This part joins a robot wrist's bending axis (J5, along y) to its tool axis (J6, along -z). Datum: where they cross, in mm.
- J5 reducer, on a face at y = -62: spigot 90, 28 long, 12 M4 on a 102 circle.
- J6 reducer, on a face at z = -103: spigot 66, 9 long, 8 M4 on a 79 circle.
- Side plate, on a face at y = 46: M5 at x = ±28, z = -74 and -94; a 5 mm pin at x = 32, z = -84.
- Bearing sleeve, 31 across, along y at z = -70.5, entering from y = 46 to 23.
- Two mitre gears, 29 across, whose axes cross at z = -70.5, mesh in grease that must be renewable from outside.
- The forearm's end, radius 45 about J5, fills y = -31 to 31 and swings past. Its trunnion, radius 44, reaches y = 40 with its screw heads, and a neck of radius 17 runs on into the side plate.
- To set each axis to zero, a blade gauge enters a notch in this part and one in its neighbour, 3 wide and 3 deep here: for J5 along +x in the face toward the forearm's end, for J6 along -y in the face at z = -103, outside the reducer's 90 mm flange.
- Peak torque about J5: 137 N m.
- Dust, IP54, 0 to 40 °C; 400 a year.

The part hangs at the end of the arm, so it is aluminium, A356. At 400 a year a sand casting suits its shape, and it is laid out to need no core: a ring for the J5 reducer and a block below it for J6, parted at y = -47 with 1.5° of draft. The gear room is milled from solid.

The ring has a radius of 62 mm, which leaves 17 mm of metal round the 90 mm seat for the M4 threads. Its inner face at y = -34 and the top of the block, at z = -48 or lower, each stay at least 3 mm off the swinging forearm end.

Five milling set-ups cut the seats. A 31 mm bore from the side and a 32 mm bore from below meet to form the gear room. Face grooves for O-rings surround the sleeve and the J6 spigot. An M10 x 1 plug on each flank lets grease in at one side and out at the other.

The part in CadQuery (millimetres):

```python
"""Wrist body."""

import math
import cadquery as cq

PITCH = {3: 0.5, 4: 0.7, 5: 0.8, 6: 1, 8: 1.25, 10: 1.5, 12: 1.75, 16: 2}
GROOVE = {1.5: (2.5, 1.1), 2: (2.7, 1.5), 2.5: (3.4, 1.9)}  # face groove for an O-ring's cord: width, depth; that of 1.5 lies open to a spigot
NOTCH_W = 3  # each axis has a pair; at its zero one blade gauge enters both
CENTRE = [(0, 0)]
X, Y, Z = cq.Vector(1, 0, 0), cq.Vector(0, 1, 0), cq.Vector(0, 0, 1)


def polar(r, degrees, about=(0, 0)):
    return about[0] + r * math.cos(math.radians(degrees)), about[1] + r * math.sin(math.radians(degrees))


def ring(pcd, count, start=0):
    return [polar(pcd / 2, start + 360 * k / count) for k in range(count)]


def both(*points):
    return [(side * p[0], *p[1:]) for side, row in ((1, points), (-1, points[::-1])) for p in row]


def facing(normal, x=0, y=0, z=0):
    """A workplane whose normal points out of the metal."""
    return cq.Workplane(cq.Plane((x, y, z), Y if normal.x else X, normal))


DRAFT = 1.5
LEAD = 0.6
TIGHT = 0.02
J5_CASE_RING = ring(102, 12, 15)
J6_CASE_RING = ring(79, 8, 22.5)
WRIST_SPAN = 70.5


def behind(points):
    """The pattern with its second coordinate turned over, for the face at y = 46, where that runs toward -z."""
    return [(x, -y) for x, y in points]


PIN_D, PIN_L = 5, 16  # beside each pilot a diamond pin clocks the joint; half of it is pressed in
SIDE_Y = 46
RING_R, RING_Y, RING_INNER_Y, BODY_PARTING, J6_SEAT = 62, -62, -34, -47, 103
BODY_RING = [(0, 0, RING_R), (-32, -94, 14), (32, -94, 14)]
BODY_BLOCK = both((32, -94, 13.6), (32, -74, 13), (10, -61, 13))
SIDE_SCREWS = both((28, -74), (28, -94))
BODY_NEAR, BODY_FAR, BODY_UNDER = facing(-Y, y=RING_Y), facing(Y, y=SIDE_Y), facing(-Z, z=-J6_SEAT)
SLEEVE_D, J6_SEAT_D = 31, 66


def outline(plane, circles):
    """The wire anticlockwise round the circles (x, y, r) and along their tangents, as a belt runs."""
    turns = [math.degrees(math.atan2(b[1] - a[1], b[0] - a[0]) - math.acos((a[2] - b[2]) / math.dist(a[:2], b[:2]))) for a, b in zip(circles, circles[1:] + circles[:1])]
    arcs = []
    for (x, y, r), start, end in zip(circles, turns[-1:] + turns, turns):
        sweep = (end - start) % 360
        arcs.append([polar(r, start + sweep * f, (x, y)) for f in (0, 0.5, 1)])
    wire = plane.moveTo(*arcs[0][0]).threePointArc(arcs[0][1], arcs[0][2])
    for start, middle, end in arcs[1:]:
        wire = wire.lineTo(*start).threePointArc(middle, end)
    return wire.close()


def turned(plane, at, section):
    """Round bodies about the plane's normal, one at each point, from their half section: corners (r, z)."""
    body = cq.Workplane("XZ").polyline(section).close().revolve(360, (0, 0, 0), (0, 1, 0)).val()
    return plane.pushPoints(at).eachpoint(lambda loc: body.moved(loc), True)


def bored(plane, at, d, depth):
    r = d / 2
    return turned(plane, at, [(0, 0), (r, 0), (r, -depth), (0, -depth)])


def tapped(plane, at, d, depth, pitch=0):
    r, pitch = d / 2, pitch or PITCH[d]
    core, end = r - pitch / 2, -depth - 3 * pitch
    return turned(plane, at, [(0, 0), (r, 0), (r, -depth), (core, -depth), (core, end), (0, end)])


def reamed(plane, at, d, depth):
    r = d / 2
    return turned(plane, at, [(0, 0), (r, 0), (r, -depth), (r - 0.1, -depth), (r - 0.1, -depth - 1), (0, -depth - 1)])


def seat(plane, d, depth, at=CENTRE):
    r = d / 2
    return turned(plane, at, [(0, 0), (r + LEAD, 0), (r, -LEAD), (r, -depth), (0, -depth)])


def groove(plane, bore, cord):
    r = (bore + cord) / 2
    width, depth = GROOVE[cord]
    return turned(plane, CENTRE, [(r - width / 2, 0), (r + width / 2, 0), (r + width / 2, -depth), (r - width / 2, -depth)])


def notch(plane, turn, inner, outer, depth):
    middle = polar((inner + outer) / 2, turn)
    return plane.pushPoints([middle]).slot2D(outer - inner + NOTCH_W, NOTCH_W, turn).extrude(-depth)


# A cast body that tapers both ways from the parting plane, its end edges rounded
parting = facing(-Y, y=BODY_PARTING)
ring_near = outline(parting, BODY_RING).extrude(BODY_PARTING - RING_Y + 3, taper=DRAFT).faces("<Y").edges().fillet(2.5)
ring_far = outline(parting, BODY_RING).extrude(BODY_PARTING - RING_INNER_Y, taper=DRAFT).faces(">Y").edges().fillet(2.5)
block = outline(parting, BODY_BLOCK).extrude(BODY_PARTING - SIDE_Y - 3, taper=DRAFT).faces(">Y").edges().fillet(7)
core = facing(-Y, y=BODY_PARTING - 30).circle(42).extrude(-60, taper=DRAFT)
wrist = ring_near.union(ring_far).union(block).cut(core)

# Mills the stock off over the faces
wrist = (
    wrist.cut(BODY_NEAR.rect(140, 240).extrude(10))
    .cut(BODY_FAR.rect(140, 240).extrude(10))
    .cut(BODY_UNDER.rect(140, 140).extrude(12))
)

wrist = (
    wrist.cut(seat(BODY_NEAR, 90, 30))
    .cut(tapped(BODY_NEAR, J5_CASE_RING, 4, 10))
    .cut(seat(BODY_FAR, SLEEVE_D, 41, [(0, WRIST_SPAN)]))
    .cut(tapped(BODY_FAR, behind(SIDE_SCREWS), 5, 12))
    .cut(seat(BODY_UNDER, J6_SEAT_D, 9.5))
    .cut(bored(facing(-Z, z=-J6_SEAT + 9.5), CENTRE, 32, 18))
    .cut(tapped(BODY_UNDER, J6_CASE_RING, 4, 11))
    .cut(reamed(BODY_FAR, [(32, 84)], PIN_D - TIGHT, PIN_L / 2))
    .cut(groove(facing(Y, y=SIDE_Y, z=-WRIST_SPAN), SLEEVE_D, 1.5))
    .cut(groove(BODY_UNDER, J6_SEAT_D, 1.5))
)

# Plugs: spot face, thread and the way behind it
for way in (X, -X):
    wrist = (
        wrist.cut(bored(facing(way, 45 * way.x, 16, -78), CENTRE, 15, 4))
        .cut(tapped(facing(way, 41 * way.x, 16, -78), CENTRE, 10, 10, 1))
        .cut(bored(facing(way, 31 * way.x, 16, -78), CENTRE, 4, 20))
    )

wrist = wrist.cut(notch(facing(Y, y=RING_INNER_Y), 0, 43, 65, 3)).cut(notch(BODY_UNDER, 90, 48, 66, 3))

result = wrist
```
